Fixed bed of a belt-driven table axis, let into a machine's deck; 400 a year, 558.5 long. Positions run from the centre line, front end and underside. The deck surface is at height 28, and neighbouring panels start at ±81.9. Cross bars below, at 90 and 440, each have a central 5 mm dowel and M5 screws at ±28.5. Two 12 mm rails, 453 long and centred at 287, stand at ±28.5, height 17, on M3 screws at 25 pitch. A stepper hangs below at 45 (47.14 square, 38.1 boss); the belt's middle is at height 15.5, at most 12 from the motor's flange. M4 screws hold a tensioner at 512, ±7, and end blocks at 8 and 532, ±29.5. The tensioner's idler pin, 5 mm thick, reaches down to height 4.5 and slides between 481.5 and 490. M3 screws hold a stop at 34.5 and 51.5, −29.5, and a sensor at 34 and 40.5, +29.5; its plug, 5 × 4.2 mm, passes down through a 7 mm hole at 48.5, +40.25. A rear panel takes M4 at ±30.5, height 8.5. Payload is 80 N.

Everything here lines up along one direction, so the bed is an extrusion in 6063-T6, with only the rail seats, two pockets and the holes machined. The web is 6 mm and the walls 5. Flanges of 5 mm reach out to ±81.5 and form the middle of the deck.

Two solid ribs, 16.5 wide, carry the rails at height 17. One has a 2 mm shoulder that sets the master rail straight. The ribs also take the M5 screws from below, which fall at least 9.5 mm along from the nearest rail screw, so the threads don't meet.

The belt must run close to the motor. A pocket 4 mm deep brings its middle to 11.5 from the flange. That leaves 2 mm of web, but the motor's M4 screws, at ±23.6, run up into the ribs and find 8 mm of thread.

CAD program (build123d, mm):

```python
"""Y housing. x (u in the names) runs forward from the rails' middle, so the front end is at x = 287; y (v) runs across from the centre line, and z up from the underside."""

import math
from collections import namedtuple
from build123d import *

PITCH = {3: 0.5, 4: 0.7, 5: 0.8, 6: 1.0}
DRILL_POINT = 0.3
LEAD_IN, LINE_DEEP = 0.5, 0.5  # a hole's chamfer; the fine V lines that the dies leave on the extrusions
FRAME_DOWEL_D = 5
DOWEL_FIT = 0.02
BASE_HALF = 227.5
DECK_Z = 130
DECK_L = 558.5
SEAM_INNER = 81.5
LINE_INNER = 69
BAR_TOP = 102
BAR_YS = (90, 440)
PANEL_T = 5
PANEL_H = DECK_Z - BAR_TOP
HALF = 49
WALL = 5
WEB = 6
INNER = HALF - WALL
RIB_IN, RIB_OUT, SEAT, SHOULDER = 20, 36.5, 17, 2
RAIL_V = 28.5
RAIL_W = 12
RAIL_PITCH = 25
MOTOR_SCREWS = 47.14
MOTOR_BOSS = 38.1
MOTOR_BORE = MOTOR_BOSS + 0.1
MOTOR_SINK, POCKET_HALF, POCKET_R = 4, 30.5, 9.5  # the motor sits in a pocket of the web, which brings the belt close to its front bearing
BELT_PITCH = 3
TEETH = 20
TENSIONER_TAIL = 35
TENSIONER_SCREW_U, TENSIONER_SCREW_V, SLACKEN, TAKE_UP, JACK_GAP = -24.5, 7, 6, 2.5, 3.5  # a belt clears the pulley's flange with the idler 5.4 in
PIN_RELIEF_D, PIN_RELIEF_DEEP = 16, 2.5
OVERTRAVEL = 2
END_V = 29.5
STOPPER_SCREWS = (8.5, 25.5)
SENSOR_OUT = 4.5  # the sensor stands clear of the saddle when a bumper gives
SENSOR_SCREWS = (15, 21.5)
SENSOR_LEAD = (7, 10.75)
SENSOR_WAY_D = 7
END_PORT_V = 30.5
Y_COVER_END = 540
Y_PLATE_T = 2
Y_BLOCK_T = 12
TABLE_Y = 127
TABLE_FIELD = 158.5
TABLE_BEHIND = 15
BEAM_BOSS_WS = (-8, -52)
HEAD_X = 6.5
Z_LOW = 283
Z_HIGH = 567
Z_SLIDE = 418.5
NEEDLE_TIP = 198.5
Drive = namedtuple("Drive", "travel saddle spread belt start end wall pose home clamp", defaults=(0,))
X_TRAVEL, Y_TRAVEL, Z_TRAVEL = 300, 350, 100  # Y: 150 to each side of the needle, and 50 more at the front, where the work is loaded
Y_MID = TABLE_Y - TABLE_BEHIND + Y_TRAVEL / 2  # Y's u runs forward: its motor is at the front, and its jack screw at the back
Z_MID = Z_SLIDE - (NEEDLE_TIP - TABLE_FIELD) + Z_TRAVEL / 2  # the stroke ends with the needle on the table's field
Y_WALL = Y_COVER_END - Y_PLATE_T - Y_BLOCK_T
AXES = {
    "X": Drive(X_TRAVEL, 90, 54, 822, -BASE_HALF, BASE_HALF, -BASE_HALF, HEAD_X, -1),
    "Y": Drive(Y_TRAVEL, 100, 64, 945, Y_MID - DECK_L, Y_MID, Y_MID - Y_WALL, Y_TRAVEL / 2, 1, 15),
    "Z": Drive(Z_TRAVEL, 76, 38, 492, Z_LOW - Z_MID, Z_HIGH - Z_MID, Z_LOW - Z_MID, Z_SLIDE - Z_MID, 1),
}


def reach(axis):
    """Where the saddle's end meets a bumper."""
    return (AXES[axis].travel + AXES[axis].saddle) / 2 + OVERTRAVEL


def idler_u(axis):
    return AXES[axis].wall + JACK_GAP + TENSIONER_TAIL


def motor_u(axis):
    return idler_u(axis) + (AXES[axis].belt - TEETH * BELT_PITCH) / 2


def rail_length(axis):
    return 2 * reach(axis) - 1


def rail_us(axis):
    count = int((rail_length(axis) - 12) // RAIL_PITCH) + 1
    return [(k - (count - 1) / 2) * RAIL_PITCH for k in range(count)]


PX = (1, 0, 0)
UP = (0, 0, 1)
DOWN = (0, 0, -1)
BOTH = (-1, 1)
STANDING = (Align.CENTER, Align.CENTER, Align.MIN)


def profile(points):
    """A face through (x, y) corners; a third number rounds that corner."""
    if sum(a[0] * b[1] - a[1] * b[0] for a, b in zip(points, [*points[1:], points[0]])) < 0:
        points = points[::-1]
    face = Face(Wire.make_polygon([(p[0], p[1], 0) for p in points]))
    for x, y, radius in (p for p in points if len(p) == 3):
        face = face.fillet_2d(radius, [min(face.vertices(), key=lambda corner: math.dist((corner.X, corner.Y), (x, y)))])
    return face


def symmetric(half):
    return [*half, *((-p[0], *p[1:]) for p in reversed(half))]


def square(across, along):
    return [(a * across / 2, b * along / 2) for a in BOTH for b in BOTH]


def rod(d, low, high, at=((0, 0),), mode=Mode.ADD):
    """Upright cylinders, in the part that is being built."""
    with Locations(*[(x, y, low) for x, y in at]):
        Cylinder(d / 2, high - low, align=STANDING, mode=mode)


def turned(points):
    """A solid of revolution about z through (radius, z) corners."""
    with BuildPart() as part:
        with BuildSketch(Plane.XZ):
            add(profile(points))
        revolve(axis=Axis.Z)
    return part.part


Holes = namedtuple("Holes", "kind d depth along points blind head sink", defaults=(False, 0, 0))


def tapped(size, depth, along, points, blind=True):
    return Holes("tapped", size, depth, along, points, blind)


def drilled(d, depth, along, points, chamfered=False):
    return Holes("countersunk" if chamfered else "drilled", d, depth, along, points, False, d + 2 * LEAD_IN if chamfered else 0)


def reamed(d, depth, along, points, blind=False, beyond=LEAD_IN):
    """beyond: how far a blind hole is drilled past its reamed depth."""
    return Holes("reamed", d, depth, along, points, blind, d + 0.6, beyond * blind)


def dowel_holes(d, depth, along, points, blind=False):
    """Holes that slip over the dowels of another piece."""
    return reamed(d + DOWEL_FIT, depth, along, points, blind)


def pilot(row):
    """Diameter and depth of the drill that goes before a tap or reamer."""
    if row.kind == "tapped":
        return round(row.d - PITCH[row.d], 1), row.depth + 2 * PITCH[row.d] * row.blind
    return row.d - 0.2, row.depth + row.sink


def cut_holes(table):
    """Cuts each row of a hole table out of the part that is being built."""
    for row in table.values():
        with Locations(*[Plane(origin=p, z_dir=row.along) for p in row.points]):
            Cylinder(row.d / 2, row.depth, align=STANDING, mode=Mode.SUBTRACT)
            if row.blind:
                d, depth = pilot(row)
                add(turned([(0, 0), (d / 2, 0), (d / 2, depth), (0, depth + DRILL_POINT * d * (row.kind == "reamed"))]), mode=Mode.SUBTRACT)
            if row.kind == "counterbored":
                Cylinder(row.head / 2, row.sink, align=STANDING, mode=Mode.SUBTRACT)
            elif row.head:
                Cone(row.head / 2, row.d / 2 - 0.1, (row.head - row.d) / 2 + 0.1, align=STANDING, mode=Mode.SUBTRACT)


def v_line(x, top, way=1):
    """The corners of a fine line in an outline's top edge, which runs this way along x."""
    return [(x - way * LINE_DEEP, top), (x, top - LINE_DEEP), (x + way * LINE_DEEP, top)]


def channel(top, stock):
    """The inside of a channel, from its +v wall to its -v wall. The master rail lies against the shoulder; stock is left on the seats by the die."""
    seat, shoulder = SEAT + stock, RAIL_V - RAIL_W / 2 + stock
    return [(INNER, top, 0.6), (INNER, WEB, 1), (RIB_OUT, WEB, 1), (RIB_OUT, seat), (RIB_IN, seat), (RIB_IN, WEB, 0.6), (-RIB_IN, WEB, 0.6),
            (-RIB_IN, SEAT + SHOULDER), (-shoulder, SEAT + SHOULDER), (-shoulder, seat), (-RIB_OUT, seat), (-RIB_OUT, WEB, 1), (-INNER, WEB, 1), (-INNER, top, 0.6)]


def stop_ends(axis):
    """The ends that have a stop block; Y's rear bumper sits in the end block."""
    return (1,) if axis == "Y" else BOTH


def channel_holes(axis):
    end, home = reach(axis), AXES[axis].home
    lead, behind = (home * (end + SENSOR_OUT + SENSOR_LEAD[0]), home * (END_V + SENSOR_LEAD[1]), WEB + 1), 1 - BEAM_BOSS_WS[0] if axis == "X" else 0
    return {
        "rails": tapped(3, 7.5, DOWN, [(u, s * RAIL_V, SEAT) for s in BOTH for u in rail_us(axis)]),
        "stops": tapped(3, 5.8, DOWN, [(s * (end + u), -s * END_V, SEAT) for s in stop_ends(axis) for u in STOPPER_SCREWS]),
        "sensor": tapped(3, 5, DOWN, [(home * (end + SENSOR_OUT + u), home * END_V, SEAT) for u in SENSOR_SCREWS]),
        "sensor lead": drilled(SENSOR_WAY_D, lead[2] + behind, DOWN, [lead]),  # the sensor's plug passes it
        "tensioner": tapped(4, WEB, DOWN, [(idler_u(axis) + TENSIONER_SCREW_U, s * TENSIONER_SCREW_V, WEB) for s in BOTH], blind=False),
        "motor": tapped(4, 8.2, UP, [(motor_u(axis) + u, v, MOTOR_SINK) for u, v in square(MOTOR_SCREWS, MOTOR_SCREWS)]),
    }


def pin_relief_u(axis):
    return idler_u(axis) + (SLACKEN - TAKE_UP) / 2


def motor_pocket(axis):
    """It runs out at the channel's end."""
    start, end = motor_u(axis) - POCKET_HALF, AXES[axis].end + POCKET_R + 3
    return profile([(u, v, POCKET_R) for u, v in ((start, -POCKET_HALF), (end, -POCKET_HALF), (end, POCKET_HALF), (start, POCKET_HALF))])


def cut_drive_seats(axis):
    """The motor's pocket and register, and the relief under the idler's pin, in the channel that is being built."""
    extrude(motor_pocket(axis), amount=MOTOR_SINK, dir=UP, mode=Mode.SUBTRACT)
    rod(MOTOR_BORE, 0, WEB + 1, [(motor_u(axis), 0)], Mode.SUBTRACT)
    rod(PIN_RELIEF_D, WEB - PIN_RELIEF_DEEP, WEB, [(pin_relief_u(axis), 0)], Mode.SUBTRACT)


Y_BLOCK_YS = (Y_PLATE_T + Y_BLOCK_T / 2, Y_COVER_END - Y_PLATE_T - Y_BLOCK_T / 2)
Y_HOUSING_HOLES = {
    **channel_holes("Y"),
    "end blocks": tapped(4, 8.2, DOWN, [(Y_MID - y, s * END_V, SEAT) for y in Y_BLOCK_YS for s in BOTH]),
    "bars": tapped(5, 11.3, UP, [(Y_MID - y, s * RAIL_V, 0) for y in BAR_YS for s in BOTH]),
    "dowels": dowel_holes(FRAME_DOWEL_D, WEB, UP, [(Y_MID - y, 0, 0) for y in BAR_YS]),
    "rear panel": tapped(4, 10, PX, [(AXES["Y"].start, s * END_PORT_V, SEAT / 2) for s in BOTH]),
}


def y_housing_section(stock=0):
    outside = [*v_line(LINE_INNER, PANEL_H), (SEAM_INNER, PANEL_H, 0.6), (SEAM_INNER, PANEL_H - PANEL_T), (HALF, PANEL_H - PANEL_T, 2), (HALF, 0, 1)]
    return Plane.YZ.offset(AXES["Y"].start) * profile(channel(PANEL_H, stock) + symmetric(outside)[::-1])


with BuildPart() as part:
    extrude(y_housing_section(), amount=DECK_L, dir=PX)
    cut_drive_seats("Y")
    cut_holes(Y_HOUSING_HOLES)

result = part.part
```
